A drone's nose camera hangs between two of these, one on each side, and the pilot sets its tilt by hand. Take the camera's pivot as datum, x aft and z up.

The camera is 14 mm wide. On each side it has an M2 thread at the pivot, 5 mm deep, and a round pip, 2 mm across and 1.5 mm high, 5 mm aft of it when level. An M2 x 6 screw clamps each side. The camera must tilt from level to 40 degrees upward and stop at both ends by itself.

Above and below are 2.5 mm decks, with their inner faces at z = ±9.5. Each deck has a slot for this part, 9.05 mm long and 2.05 mm wide, centred at x = 4. No screws are wanted there: the decks are drawn together by posts nearby. The picture must not shake. 4,000 a year.

The slots in the decks ask for a thin flat plate, so I rout it from 2 mm phenolic laminate. Ordinary sheet can be 0.1 mm or more too thick, and would not enter a 2.05 mm slot, so I order it sanded to between 1.9 and 2.0 mm. The M2 screw then has 4 mm left for the camera's thread.

Tabs 9 mm long fill the decks' thickness. The shoulders beside them stand at ±9.54 mm, 0.04 mm more than the gap each way, so the decks nip the plate when they are screwed together. At the ±0.1 mm usual for routing, a short plate would measure 18.98 mm and rattle. The height over the shoulders must therefore be held to 19.08 ±0.05 mm, and the posts must be no longer than 19.00 mm; then at least 0.03 mm of nip is left. The tabs could likewise come out 9.1 mm long and not enter a 9.05 mm slot, so their length must be held to between 8.9 and 9.0 mm. At the root of each tab a round relief of 0.9 mm radius lets the shoulder seat flat, where the cutter would otherwise leave a fillet.

The pivot hole is 2.2 mm. Round it runs a curved slot, 2.2 mm wide on a 5 mm radius, through 40 degrees downward. When the camera looks up, its pip goes down behind the pivot and meets the slot's end, so both stops need no further part.

The sides are waisted, and two small triangular windows lighten the plate.

The model, in FreeCAD, is drawn to the nominal sizes; the limits on the plate's thickness, the height over the shoulders and the tabs' length are noted beside them:

```python
"""Camera plate. Origin on the camera's pivot; x aft, y up."""

import math

import FreeCAD as App
import Part
from FreeCAD import Vector

DECK_T = 2.5
PLATE_T = 2  # sheet sanded to between 1.9 and 2.0, to enter the decks' 2.05 slots
DECK_GAP = 19
M2_HOLE = 2.2
NIP = 0.04  # the shoulders stand this far into each deck that clamps them; height over them 19.08 +-0.05
CAMERA_MOST_TILT = 40
CAMERA_PIP_R = 5
CAMERA_PIP_D = 2
CAMERA_PIP_PLAY = 0.2
TAB_X = 4
TAB_L = 9  # held to between 8.9 and 9.0, to enter the decks' 9.05 slots
TAB_RELIEF = 0.9


def outline(corners):
    """A face from corners (x, y, radius), counterclockwise.

    A negative radius makes the side to the next corner a half circle into the face.
    """
    points = [Vector(x, y, 0) for x, y, _ in corners]
    starts, ends, arcs = [], [], []
    for i, (x, y, radius) in enumerate(corners):
        p = points[i]
        if radius <= 0:
            starts.append(p)
            ends.append(p)
            arcs.append(None)
            continue
        a = (points[i - 1] - p).normalize()
        b = (points[(i + 1) % len(points)] - p).normalize()
        half = a.getAngle(b) / 2
        setback = radius / math.tan(half)
        middle = p + (a + b).normalize() * (radius / math.sin(half) - radius)
        starts.append(p + a * setback)
        ends.append(p + b * setback)
        arcs.append(middle)

    edges = []
    for i, (x, y, radius) in enumerate(corners):
        if arcs[i] is not None:
            edges.append(Part.Arc(starts[i], arcs[i], ends[i]).toShape())
        p, q = ends[i], starts[(i + 1) % len(corners)]
        if radius < 0:
            along = (q - p).normalize()
            middle = (p + q) * 0.5 + Vector(-along.y, along.x, 0) * -radius
            edges.append(Part.Arc(p, middle, q).toShape())
        else:
            edges.append(Part.LineSegment(p, q).toShape())
    return Part.Face(Part.Wire(edges))


def polar(radius, angle):
    """A point at a radius and an angle in degrees about the pivot."""
    return Vector(radius * math.cos(math.radians(angle)), radius * math.sin(math.radians(angle)), 0)


def swing_slot(radius, tilt, width):
    """A face round the pivot from level down to the tilt, with round ends."""
    inner, outer = radius - width / 2, radius + width / 2
    top_end = polar(radius, 0) + polar(width / 2, 90)
    low_end = polar(radius, -tilt) + polar(width / 2, -tilt - 90)
    return Part.Face(Part.Wire([
        Part.Arc(polar(outer, -tilt), polar(outer, -tilt / 2), polar(outer, 0)).toShape(),
        Part.Arc(polar(outer, 0), top_end, polar(inner, 0)).toShape(),
        Part.Arc(polar(inner, 0), polar(inner, -tilt / 2), polar(inner, -tilt)).toShape(),
        Part.Arc(polar(inner, -tilt), low_end, polar(outer, -tilt)).toShape(),
    ]))


high, tab, fore, aft = DECK_GAP / 2 + NIP, DECK_GAP / 2 + DECK_T, TAB_X - TAB_L / 2, TAB_X + TAB_L / 2
relief = 2 * TAB_RELIEF
up = Vector(0, 0, PLATE_T)

plate = outline([(-4.6, high, 0.6), (-4.6, 7, 1.5), (-1.8, 4, 1.5), (-3.4, 2, 2), (-3.4, -2, 2), (-1.8, -4, 1.5), (-4.6, -7, 1.5),
                 (-4.6, -high, 0.6), (fore - relief, -high, -TAB_RELIEF), (fore, -high, 0), (fore, -tab, 0), (aft, -tab, 0),
                 (aft, -high, -TAB_RELIEF), (aft + relief, -high, 0), (12, -high, 0.6), (12, -7, 2),
                 (7.8, 0, 5), (12, 7, 2), (12, high, 0.6), (aft + relief, high, -TAB_RELIEF), (aft, high, 0), (aft, tab, 0),
                 (fore, tab, 0), (fore, high, -TAB_RELIEF), (fore - relief, high, 0)]).extrude(up)

plate = plate.cut(swing_slot(CAMERA_PIP_R, CAMERA_MOST_TILT, CAMERA_PIP_D + CAMERA_PIP_PLAY).extrude(up))
plate = plate.cut(outline([(0.4, 7.4, 0.9), (3.2, 2.8, 0.9), (8.6, 7.4, 0.9)]).extrude(up))
plate = plate.cut(outline([(0.8, -8.2, 0.9), (9.4, -8.2, 0.9), (1.6, -4.8, 0.9)]).extrude(up))
plate = plate.cut(Part.makeCylinder(M2_HOLE / 2, PLATE_T))

result = plate
Part.show(result)
```
